The rear eye of a hydraulic cylinder swings on this pin, between two ears of a cast column. Measure everything from the middle of the eye, outward positive.

- Outer ear: from 130 to 170, bore 50, with a flat face 86 across on the outside, which has four M6 threads, 15 deep, on a 66 mm circle
- Inner ear: from −130 to −233, bore 50
- Two taper roller bearings, bore 40: inner rings from 6 to 25 and from −6 to −25
- Two shaft seals for 50 mm, in the eye from 25.5 to 31.5 and from −25.5 to −31.5: the outer one's lip runs on the pin, the inner one's on the sleeve
- A loose sleeve, 40 inside and 50 outside, from −25 to −235; it fills the inner ear and must be pushed against its bearing to set the preload

The cylinder pulls with up to 33.5 kN, square to the pin, and the eye rocks slowly. The pin itself must not turn. It goes in from outside, and there is 40 mm of room beyond the sleeve. We need 300 a year.

Bending sizes this pin. Half the pull, 16.75 kN, acts about 114 mm from the outer ear's edge, so the 40 mm section under the bearing sees 16,750 × 114.5 / 6,283 = 305 MPa. Structural steel would have almost no margin. Quenched and tempered 42CrMo4 yields at about twice that.

The shank is 50 mm from the head to the outer bearing and forms the shoulder that its inner ring rests on. From there it is 40 mm, so it slides through both bearings and the sleeve. Both diameters of the shank suit a single insertion from outside.

At the far end a 35 mm thread takes a self-locking bearing nut. It pushes the sleeve against the inner bearing and so sets the preload. A 3 mm groove lets the threading tool run out.

The head is 80 × 8 mm, with four holes for M6 screws on a 66 mm circle. They keep the pin from turning and from creeping out. It is turned between chuck and tailstock because of its length, 424 mm.

The model, in OpenSCAD:

```openscad
// Balancer pin.

$fn = 96;

EDGE = 0.8;  // chamfer on turned corners
PLAY = 0.04;  // off the shaft of a slip fit
RELIEF = 3;  // width of the groove at a thread's end
BEARING_BORE = 40;
SEAL_ROOM = 7;
PIN_D = 50;
PIN_HEAD_D = 80;
PIN_HEAD_T = 8;
PIN_PCD = 66;
PIN_THREAD = 35;
PIN_THREAD_L = 11;
PIN_SCREW_HOLE = 6.6;

// From the middle of an eye: to its side, to the pin's head and to the nut.
EYE_HALF = 32;
PIVOT_HEAD = 170;
PIVOT_TAIL = 235;

eps = 1;

// Head, shank, bearing seat and thread; Z runs from under the head to the tip.
module pin_shape() {
    seat = PIVOT_HEAD - EYE_HALF + SEAL_ROOM;
    thread = PIVOT_HEAD + PIVOT_TAIL - 4;
    tip = PIVOT_HEAD + PIVOT_TAIL + PIN_THREAD_L;

    head_r = PIN_HEAD_D / 2;
    shank_r = (PIN_D - PLAY) / 2;
    seat_r = BEARING_BORE / 2;
    thread_r = PIN_THREAD / 2;
    groove_r = (PIN_THREAD - 2.4) / 2;

    rotate_extrude()
        polygon([
            [0, -PIN_HEAD_T],
            // head
            [head_r - EDGE, -PIN_HEAD_T],
            [head_r, -PIN_HEAD_T + EDGE],
            [head_r, -EDGE],
            [head_r - EDGE, 0],
            // shank
            [shank_r, 0],
            [shank_r, seat - EDGE],
            [shank_r - EDGE, seat],
            // bearing seat
            [seat_r, seat],
            [seat_r, thread - EDGE],
            [seat_r - EDGE, thread],
            // groove and thread
            [groove_r, thread],
            [groove_r, thread + RELIEF],
            [thread_r, thread + RELIEF],
            [thread_r, tip - EDGE],
            [thread_r - EDGE, tip],
            [0, tip]
        ]);
}

module pin_screws() {
    for (angle = [45 : 90 : 315])
        rotate([0, 0, angle])
            translate([PIN_PCD / 2, 0, -PIN_HEAD_T - eps])
                cylinder(d = PIN_SCREW_HOLE, h = PIN_HEAD_T + 2 * eps);
}

difference() {
    pin_shape();
    pin_screws();
}
```
